A tabletop robot with a large head on a narrow foot has to stand on a 10° slope with its arms raised. It needs a weight at the very bottom.

- At least 250 g, as low as possible.
- Room: at most 71 mm across, to pass the 72 mm slot in the front shell, and 12 mm high, between the base plate below and the frame above; both bear flat on it.
- Each neighbour has a centring spigot, 9.6 mm across and 3 long, on the axis.
- The base plate is held by two M3 countersunk screws from below at x ±20, which reach 4.5 mm in.
- The frame is held by four 2.9 mm tapping screws at (±16, ±13). They come from below, and their heads bear on the weight.
- Indoor air, some damp from cleaning. 50 a year.

Aluminium filling the whole room, 71 × 12 mm, would weigh about 130 g, so this has to be a heavy metal. Mild steel is cheap and takes threads. Round bar is stocked in 65 and 70 mm, not in 66, so the disc is turned from 70 mm bar and faced on both sides to 11 thick, which gives base plate and frame their flat seats. Less its holes it has 36.3 cm³, and 36.3 × 7.85 = 285 g.

One 10 mm bore through the middle takes both spigots, 6 mm of its 11 mm length, with a small chamfer to lead in. The two M3 holes are tapped right through, which avoids blind tapping. The four frame screws pass through 3.2 mm holes, so their heads pull steel against the frame. All seven holes are drilled in one jig. Zinc plating keeps rust off.

The part in build123d (millimetres):

```python
"""Ballast. Offsets the large head on the narrow foot, so that the robot stands on a slope of 10 degrees."""

from build123d import *

LEAD_IN = 0.4
UP = (Align.CENTER, Align.CENTER, Align.MIN)
CLEAR = {2: 2.3, 2.2: 2.5, 2.5: 2.7, 2.9: 3.2, 3: 3.4}  # screw: its clearance hole
BALLAST_D, BALLAST_T, BALLAST_BORE = 66, 11, 10
BASE_SCREWS = [(-20, 0), (20, 0)]
FRAME_SCREWS = [(x, y) for x in (-16, 16) for y in (-13, 13)]

with BuildPart() as ballast:
    Cylinder(BALLAST_D / 2, BALLAST_T, align=UP)
    with Locations(Plane.XY.rotated((180, 0, 0))):
        CounterSinkHole(BALLAST_BORE / 2, BALLAST_BORE / 2 + LEAD_IN, BALLAST_T, 90)
        with Locations(*BASE_SCREWS):
            Hole(1.5, BALLAST_T)  # M3
        with Locations(*FRAME_SCREWS):
            Hole(CLEAR[2.9] / 2, BALLAST_T)

result = ballast.part
```
